A thin ring in a signal colour marks the edge of a mower's black wheel caps and must keep its colour through years of sun. Taking z outward from the wheel's inner face, the ASA cap offers a flat seat at z = 41.5 from 96.1 to 99.4 mm radius. Inside the seat the cap's centre rises to z = 45, with a wall that leans from 96.1 mm to 95.9 mm radius. Outside it the tyre's rubber lip begins at 99.9 mm. The ring carries no load except scrapes from kerbs and hedges, but it must never come loose. 20,000 a year, two for each mower.

Making the ring a separate piece gives a clean colour edge without paint, which kerbs would scrape off. It is moulded in ASA, the cap's own family of plastic as well as a weatherproof one, so it can be welded to the seat all round and has no clips to break.

The section is 3.2 mm wide at the seat, from 96.2 to 99.4 mm radius. That leaves 0.1 mm to the cap's wall for locating and 0.5 mm to the tyre's lip. It stands 3.2 mm high, so its top is 0.3 mm below the cap's face and the cap meets a flat wall first. Both sides lean in by 0.1 mm to release from the mould, and the upper edges are rounded by 1.2 mm so that they do not catch.

The model, in CadQuery:

```python
"""Wheel ring."""

import cadquery as cq

RIM_R = 99
WHEEL_WIDTH = 39.5
CAP_FACE = 45

ring = (
    cq.Workplane("XZ")
    .polyline([
        (RIM_R - 2.8, WHEEL_WIDTH + 2),
        (RIM_R + 0.4, WHEEL_WIDTH + 2),
        (RIM_R + 0.3, CAP_FACE - 0.3),
        (RIM_R - 2.7, CAP_FACE - 0.3),
    ])
    .close()
    .revolve(360, (0, 0, 0), (0, 1, 0))
    .faces(">Z")
    .edges()
    .fillet(1.2)
)

result = ring
```
